- Closes a steering gearbox from the front, steadies its axes and carries the mounting ears.
- Datum: output axis, x toward the motor, z forward from the joint with the rear half.
- Output gear: 76 mm across from z = 31 to 43, then a 60.4 mm journal to z = 52 that turns in this part and leaves through it.
- Clutch shaft at (45.6, 0): 6 mm tip ending at z = 51.5, with an 11 mm collar up to z = 45.8. Its wheel is 57.5 mm across, z = 19 to 28.
- Gear pins, 4 mm, ending at z = 38.3: (89.7, 11.9), gear up to z = 17.5; (77.9, -10.8), gear up to z = 29.
- Case screws, 3.5 × 16 mm, biting into the rear half: (-42.8, ±28.2), (34.5, ±34.3), (115.7, ±15.8). Its bosses end at z = 0 under the first four; under the last two, posts rise to z = 21.
- Rear half's tongue: 1.1 mm thick, 2 mm high, 1.4 mm in from the outline, with none from x = -29 to 30. A leaf of the rear half lies behind each ear, on the same bolt, and bears on it square to the bolt, at z = 6.3 on the bolt's axis.
- M6 bolts lean 30° toward -x and pass (-25, ±53.5) and (81, ±48.5) at z = 9.6; 200 N along the output axis.
- Damp, grit; 50,000 a year.

The gears stand higher toward the output axis, so the cover steps up with them: 35.5 mm over the small gears, 46.5 at the drum and 54.5 at the collar and the clutch's boss. That keeps the PP wall at 2.5 mm without a deep empty space over the motor end.

The collar's bore leaves 0.3 mm all round the journal. Shaft and pins are already held at their other ends, so their seats here are 0.1 mm loose and the cover slides on over all three. Long bosses reach down to 0.25 mm from the two gears on the pins and limit their float.

Screw wells sink the heads so that 16 mm screws reach the rear half. Each ear has a face leaning 30°, square to its bolt, with gussets at its sides. The holes are oval, 8 × 6.6 mm, to take up scatter in the car. Moulding forms all of this in one piece.

CAD program (CadQuery, mm):

```python
"""Front half."""

import cadquery as cq
from math import acos, atan2, cos, degrees, hypot, radians, sin, sqrt, tan


def polar(r, angle, start=(0, 0)):
    return start[0] + r * cos(radians(angle)), start[1] + r * sin(radians(angle))


def both_sides(x, y):
    return [(x, y), (x, -y)]


MESH_2 = (0.8, 12, 52, 1.1)
MESH_3 = (1, 12, 56, 1.1)
MESH_4 = (1.25, 14, 59, 1.1)
HUB_D = 8
END_FLOAT = 0.25
FIRST_PINION_TOP = 17.5
SECOND_PINION_TOP = 29
CLUTCH_PINION_TOP = 44
PIN_D, PIN_L, PIN_FOOT = 4, 45, -6.7
PIN_SEAT_PLAY = 0.1
SEAT_LAND = 2.8


def centres(mesh):
    return mesh[0] * (mesh[1] + mesh[2]) / 2


COLUMN_AT = (0, 0)
CLUTCH_AT = (centres(MESH_4), 0)
SECOND_AT = polar(centres(MESH_3), -18.5, CLUTCH_AT)
FIRST_AT = polar(centres(MESH_2), 62.5, SECOND_AT)
PINS_AT = [FIRST_AT, SECOND_AT]
WALL, RIB, DRAFT, FINE_DRAFT = 2.5, 1.4, 1.5, 0.6
RAKE = 30  # of the column in the car: ears and nose lean by it
DRUM_R, DRUM_H = 45.3, 46.5
LOBE_R, LOBE_HALF, LOBE_CORNER = 61.5, 39.5, 6
BODY_R, BODY_H = 45.1, 35.5
NOSE_X, NOSE_R, SLOPE_X = 95.5, 37, 101
EDGE_R, INSIDE_R, CREASE_R = 2, 0.8, 12
COLLAR_R, COLLAR_TOP, COLLAR_EDGE = 33.3, 54.5, 0.8
GUARD_R, GUARD_FROM, GUARD_CORNER = 39.3, -6.3, 2.5
LARGE_BOSS_R = 18
SMALL_BOSS_D, SMALL_BOSS_H = 9.5, 5.5
TONGUE, TONGUE_H, TONGUE_PLAY, TONGUE_GAP = 1.1, 2, 0.15, (-29, 30)
SCREW_CLEAR = 3.9
LOBE_WELLS = (both_sides(-42.8, 28.2), 9.2, WALL)
MIDDLE_WELLS = (both_sides(34.5, 34.3), 8.2, WALL)
NOSE_WELLS = (both_sides(115.7, 15.8), 9, 23.5)
WELLS = (LOBE_WELLS, MIDDLE_WELLS, NOSE_WELLS)
WELL_WALL, WELL_EDGE = 1.5, 0.6
EARS = ((-25, 53.5, 52.5), (81, 48.5, 47))
EAR_R, EAR_OVER_HOLE = 13.6, 9
EAR_HOLE_L, EAR_HOLE_W = 8, 6.6  # oval and square to the ear, for an M6 bolt with ISO 7089 washers
EAR_T = 4.4
EAR_RAMP = (-9, 8)
GUSSET_T, GUSSET_AHEAD, GUSSET_CORNER, GUSSET_EDGE = 2, 6, 5, 0.5
AXIS_HEIGHT = EARS[0][1] + EAR_OVER_HOLE
RING_R = 30.2
JOURNAL_PLAY = 0.3
SHAFT_D, SHAFT_COLLAR_D, SHAFT_COLLAR_T = 6, 11, 1.8


def slope(angle):
    return tan(radians(angle))


def turned(*profile):
    """A body of revolution about Z from (radius, z) corners."""
    return cq.Workplane("XZ").polyline(profile).close().revolve(360, (0, 0, 0), (0, 1, 0))


def posts(places, d, z0, z1, angle=FINE_DRAFT):
    """Round bosses or holes, d across at z0, narrowing toward z1."""
    one = turned((0, z0), (d / 2, z0), (d / 2 - abs(z1 - z0) * slope(angle), z1), (0, z1)).val()
    return cq.Workplane(obj=cq.Compound.makeCompound([one.moved(cq.Location((x, y, 0))) for x, y in places]))


def drafted(outline, z0, z1, angle=FINE_DRAFT):
    """The outline, a function of its inset, at z0, narrowing toward z1."""
    start = outline(0).translate((0, 0, z0)).val()
    end = outline(abs(z1 - z0) * slope(angle)).translate((0, 0, z1)).val()
    return cq.Workplane(obj=cq.Solid.makeLoft([start, end], True))


def eased(shape, radius):
    return shape.faces(">Z").edges().fillet(radius)


def rib(a, b, z0, z1, width=RIB):
    along = (b[0] - a[0], b[1] - a[1], 0)
    middle = cq.Plane(origin=((a[0] + b[0]) / 2, (a[1] + b[1]) / 2, 0), xDir=along, normal=(0, 0, 1))
    length = hypot(along[0], along[1])
    return drafted(lambda inset: cq.Workplane(middle).rect(length - 2 * inset, width - 2 * inset), z0, z1)


def lead_ins(places, d, z, way, size=0.4):
    """Chamfers at the mouths of bores that run from z along way."""
    return posts(places, d + 2 * size + 0.2, z - 0.1 * way, z + (size + 0.1) * way, 45)


def pin_seat(at, d, mouth, floor):
    """A blind seat: parallel at its floor, with draft and a lead-in toward its mouth."""
    way = 1 if mouth > floor else -1
    land = floor + way * SEAT_LAND
    wide = d / 2 + abs(mouth - land) * slope(FINE_DRAFT)
    seat = turned((0, floor), (d / 2, floor), (d / 2, land), (wide, mouth - 0.4 * way), (wide + 0.4, mouth), (0, mouth))
    return seat.translate((at[0], at[1], 0))


def pear(r0, x1, r1):
    """Two circles, on the column and at x1, joined by tangents."""
    lean = degrees(acos((r0 - r1) / x1))
    return (
        cq.Workplane()
        .moveTo(*polar(r0, lean))
        .threePointArc((-r0, 0), polar(r0, -lean))
        .lineTo(*polar(r1, -lean, (x1, 0)))
        .threePointArc((x1 + r1, 0), polar(r1, lean, (x1, 0)))
        .close()
    )


def body_outline(inset):
    return pear(BODY_R - inset, NOSE_X, NOSE_R - inset)


def lobe_outline(inset):
    r, half_width, corner = LOBE_R - inset, LOBE_HALF - inset, LOBE_CORNER - inset
    y = half_width - corner
    x = -sqrt((r - corner) ** 2 - y ** 2)
    turn = degrees(atan2(y, x))
    end, low_end = both_sides(*polar(r, turn))
    middle, low_middle = both_sides(*polar(corner, (90 + turn) / 2, (x, y)))
    return (
        cq.Workplane()
        .moveTo(0, half_width)
        .lineTo(x, half_width)
        .threePointArc(middle, end)
        .threePointArc((-r, 0), low_end)
        .threePointArc(low_middle, (x, -half_width))
        .lineTo(0, -half_width)
        .close()
    )


def guard_outline(inset, narrowing):
    corner = max(GUARD_CORNER - inset, 0.8) - narrowing
    r, side = GUARD_R - inset - narrowing, GUARD_FROM + inset + narrowing
    x = side + corner
    y = sqrt((r - corner) ** 2 - x ** 2)
    turn = degrees(atan2(y, x))
    end, low_end = both_sides(*polar(r, turn))
    middle, low_middle = both_sides(*polar(corner, (180 + turn) / 2, (x, y)))
    return (
        cq.Workplane()
        .moveTo(side, y)
        .lineTo(side, -y)
        .threePointArc(low_middle, low_end)
        .threePointArc((r, 0), end)
        .threePointArc(middle, (side, y))
        .close()
    )


def wall_height(x):
    """Half the height of the front half's seam at x."""
    lean = (BODY_R - NOSE_R) / NOSE_X
    return (BODY_R - lean * x) / sqrt(1 - lean ** 2) if x > 0 else max(LOBE_HALF, sqrt(DRUM_R ** 2 - x ** 2))


def drum(r, foot, height, inset):
    """The round drum with its lobe."""
    body = posts([COLUMN_AT], 2 * (r - inset), foot, height - inset, DRAFT)
    body = body.union(drafted(lambda more: lobe_outline(inset + more), foot, height - inset, DRAFT))
    return eased(body, max(EDGE_R - inset, INSIDE_R))


def front_form(inset=0):
    """The front half as a solid; inset by the wall, it is the room inside."""
    nose_slope = cq.Plane(origin=(SLOPE_X, 0, BODY_H), xDir=(0, 1, 0), normal=(sin(radians(RAKE)), 0, cos(radians(RAKE))))
    gear_room = (
        drafted(lambda more: body_outline(inset + more), 0, BODY_H - inset, DRAFT)
        .cut(cq.Workplane(nose_slope).workplane(offset=-inset).rect(200, 200).extrude(100))
        .edges("|Y")
        .fillet(CREASE_R - inset)
    )
    rim = gear_room.edges("not |Y").filter(lambda e: e.BoundingBox().zmin > 1)
    gear_room = rim.fillet(max(EDGE_R - inset, INSIDE_R))

    foot, top = DRUM_H - WALL - 0.5, COLLAR_TOP - inset
    guard = drafted(lambda more: guard_outline(inset, more), foot, top, DRAFT)
    boss = posts([CLUTCH_AT], 2 * (LARGE_BOSS_R - inset), BODY_H - WALL - 0.5, top, DRAFT)
    if inset:
        collar = guard.union(boss).cut(posts([COLUMN_AT], 2 * (COLLAR_R - WALL + inset - 0.3), top + 1, DRUM_H - inset, DRAFT))
    else:
        collar = (
            eased(guard, COLLAR_EDGE)
            .union(eased(boss, COLLAR_EDGE))
            .union(eased(posts([COLUMN_AT], 2 * COLLAR_R, foot, top, DRAFT), COLLAR_EDGE))
        )
    return drum(DRUM_R, 0, DRUM_H, inset).union(gear_room).union(collar)


def under_ramp(x, lift):
    """All that lies behind the leaning joint face of the ear at x, raised by lift."""
    start, end = EAR_RAMP
    top = lift + (end - start) * slope(RAKE)
    return (
        cq.Workplane("XZ")
        .polyline([(x - 20, -10), (x + 20, -10), (x + 20, top), (x + end, top), (x + start, lift), (x - 20, lift)])
        .close()
        .extrude(-2 * AXIS_HEIGHT)
    )


def ear_plane(x, hole, lift=EAR_T):
    """The ear's leaning joint face raised by lift, which as a rule is its front; the origin lies on the bolt's axis."""
    front = cq.Plane(
        origin=(x, hole, EAR_T - EAR_RAMP[0] * slope(RAKE)),
        xDir=(cos(radians(RAKE)), 0, sin(radians(RAKE))),
        normal=(-sin(radians(RAKE)), 0, cos(radians(RAKE))),
    )
    return cq.Workplane(front).workplane(offset=(lift - EAR_T) * cos(radians(RAKE)))


def ear_hole(x, hole, back, front):
    """The bolt's hole between two lifts."""
    return ear_plane(x, hole, back).slot2D(EAR_HOLE_L, EAR_HOLE_W).extrude((front - back) * cos(radians(RAKE)))


def arch(x, hole, foot, inset):
    centre, r = hole + EAR_OVER_HOLE - EAR_R, EAR_R - inset
    return (
        cq.Workplane()
        .moveTo(x - r, centre)
        .lineTo(x - r, foot + inset)
        .lineTo(x + r, foot + inset)
        .lineTo(x + r, centre)
        .threePointArc((x, centre + r), (x - r, centre))
        .close()
    )


def gusset(x, foot, top, length):
    """A plate along the column, with round edges and a round corner at its front."""
    plate = (
        cq.Workplane("YZ", origin=(x, 0, 0))
        .polyline([(foot, 0), (top, 0), (top - length * slope(1), length), (foot, length)])
        .close()
        .extrude(GUSSET_T, both=True)
        .edges("|X").edges(">Z").edges(">Y")
        .fillet(GUSSET_CORNER)
        .intersect(rib((x, foot - 1), (x, top + 1), 0, length + 1, GUSSET_T + 0.4))
    )
    return (
        plate.edges("not |X")
        .filter(lambda e: e.Center().y > foot + 0.1 and e.Center().z > 0.1)
        .fillet(GUSSET_EDGE)
    )


def ear_block(x, hole, gusset_top):
    """An upper ear with its gussets, solid back to the seam."""
    foot, side = min(wall_height(x - EAR_R), wall_height(x + EAR_R)) - 1.5, EAR_R - GUSSET_T / 2
    rise = (EAR_RAMP[1] - EAR_RAMP[0]) * slope(RAKE)
    return (
        drafted(lambda inset: arch(x, hole, foot, inset), 0, rise + EAR_T + 1, 1)
        .intersect(under_ramp(x, EAR_T))
        .union(gusset(x - side, foot, gusset_top, EAR_T + GUSSET_AHEAD))
        .union(gusset(x + side, foot, gusset_top, rise + EAR_T + GUSSET_AHEAD))
    )


def shrunk(points, inset):
    """The corners of a counterclockwise polygon with its sides moved in by inset."""
    corners = []
    for before, (x, y), after in zip(points[-1:] + points[:-1], points, points[1:] + points[:1]):
        a = cq.Vector(before[1] - y, x - before[0], 0).normalized()
        b = cq.Vector(y - after[1], after[0] - x, 0).normalized()
        share = inset / (1 + a.dot(b))
        corners.append((x + (a.x + b.x) * share, y + (a.y + b.y) * share))
    return corners


def ear_relief(x, hole, gusset_top):
    """The pocket behind an ear, which takes the rear half's leaf."""
    inner = x + EAR_R - GUSSET_T - 0.2
    along = [x + EAR_RAMP[0] - 1, x + 1, (2 * x + EAR_R) / 2, inner]
    pocket = [(u, wall_height(u) + 0.25) for u in along] + [
        (inner, gusset_top - 0.4),
        (x + 18, gusset_top - 0.4),
        (x + 18, hole + 12),
        (along[0], hole + 12),
    ]
    y = gusset_top - 0.2 - GUSSET_CORNER
    corner = (
        cq.Workplane("YZ", origin=(inner - 1, 0, 0))
        .moveTo(y, 0)
        .lineTo(y, -1)
        .lineTo(y + GUSSET_CORNER + 1, -1)
        .lineTo(y + GUSSET_CORNER + 1, GUSSET_CORNER)
        .lineTo(y + GUSSET_CORNER, GUSSET_CORNER)
        .threePointArc(polar(GUSSET_CORNER, -45, (y, GUSSET_CORNER)), (y, 0))
        .close()
        .extrude(GUSSET_T + 3)
    )
    return (
        drafted(lambda inset: cq.Workplane().polyline(shrunk(pocket, inset)).close(), 0, 11, 1)
        .intersect(under_ramp(x, 0))
        .union(corner)
    )


def tongue(play):
    """The rebate that takes the rear half's locating tongue."""
    outer, inner, height = WALL - TONGUE - play, WALL + 1, TONGUE_H + play
    gap = (
        cq.Workplane()
        .center(sum(TONGUE_GAP) / 2, 0)
        .rect(TONGUE_GAP[1] - TONGUE_GAP[0] - 2 * play, 4 * DRUM_R)
        .extrude(height)
    )
    return (
        lobe_outline(outer).extrude(height)
        .union(body_outline(outer).extrude(height))
        .cut(gap)
        .cut(cq.Workplane().circle(DRUM_R - inner).extrude(height))
        .cut(lobe_outline(inner).extrude(height))
        .cut(body_outline(inner).extrude(height))
    )


def small_boss():
    """The cap over a gear pin, blended into the face."""
    r, top = SMALL_BOSS_D / 2, BODY_H + SMALL_BOSS_H
    return (
        turned((0, BODY_H - 1), (r + 2, BODY_H - 1), (r + 2, BODY_H), (r, BODY_H), (r - SMALL_BOSS_H * slope(3), top), (0, top))
        .edges("%CIRCLE")
        .filter(lambda e: 1 < e.radius() < r + 1)
        .fillet(0.9)
    )


def is_mouth(edge, wells):
    """Whether the edge is the rim of one of these screw wells."""
    places, d, seat = wells
    if edge.geomType() == "LINE":
        return False
    points = [edge.positionAt(share) for share in (0, 0.3, 0.6, 1)]
    return any(all(abs(hypot(p.x - x, p.y - y) - d / 2) < 0.2 and p.z > seat + 0.1 for p in points) for x, y in places)


floor, seat_top = BODY_H - WALL, COLLAR_TOP - WALL
shaft_seat = CLUTCH_PINION_TOP + SHAFT_COLLAR_T + 2 * END_FLOAT
pin_seats = ((FIRST_AT, FIRST_PINION_TOP + END_FLOAT), (SECOND_AT, SECOND_PINION_TOP + END_FLOAT))

# bosses and ribs inside
fittings = cq.Workplane()
for places, d, seat in WELLS:
    fittings = fittings.union(posts(places, d + 2 * WELL_WALL, DRUM_H, seat - WALL))
for x, y in LOBE_WELLS[0]:
    fittings = fittings.union(rib((x, y), (1.3 * x, 1.3 * y), DRUM_H, DRUM_H / 2, 7.4))
for x, y in MIDDLE_WELLS[0]:
    fittings = fittings.union(rib((x, y), (x, 1.4 * y), DRUM_H, 1.5 * TONGUE_H, 7))
for at, z in pin_seats:
    fittings = fittings.union(posts([at], HUB_D + 0.5, floor + 1, z))
    fittings = fittings.union(rib(at, (at[0], 5 * at[1]), floor + 1, floor - 3))
fittings = (
    fittings.union(rib(FIRST_AT, SECOND_AT, floor + 1, floor - 3))
    .union(posts([CLUTCH_AT], SHAFT_COLLAR_D, seat_top + 1, shaft_seat))
    .intersect(front_form(WALL / 2))
)

half = front_form()
for ear in EARS:
    one = ear_block(*ear).cut(ear_relief(*ear)).cut(ear_hole(*ear[:2], -1, EAR_T + 1))
    half = half.union(one).union(one.mirror("XZ"))
half = half.cut(front_form(WALL)).union(fittings).cut(tongue(TONGUE_PLAY))
for x, y in PINS_AT:
    half = half.union(small_boss().translate((x, y, 0)))
half = half.cut(posts([COLUMN_AT], 2 * (RING_R + JOURNAL_PLAY), DRUM_H - WALL - 1, COLLAR_TOP + 1))
half = half.cut(lead_ins([COLUMN_AT], 2 * (RING_R + JOURNAL_PLAY), DRUM_H - WALL, 1))
for places, d, seat in WELLS:
    half = half.cut(posts(places, d, DRUM_H + 0.5 if places is LOBE_WELLS[0] else BODY_H + 0.5, seat))
    half = half.cut(posts(places, SCREW_CLEAR, seat + 1, seat - WALL - 1, 0))
half = half.edges().filter(lambda e: any(is_mouth(e, wells) for wells in WELLS)).fillet(WELL_EDGE)
for at, z in pin_seats:
    half = half.cut(pin_seat(at, PIN_D + PIN_SEAT_PLAY, z, PIN_FOOT + PIN_L + 2 * END_FLOAT))
half = half.cut(pin_seat(CLUTCH_AT, SHAFT_D + PIN_SEAT_PLAY, shaft_seat, seat_top))

result = half
```
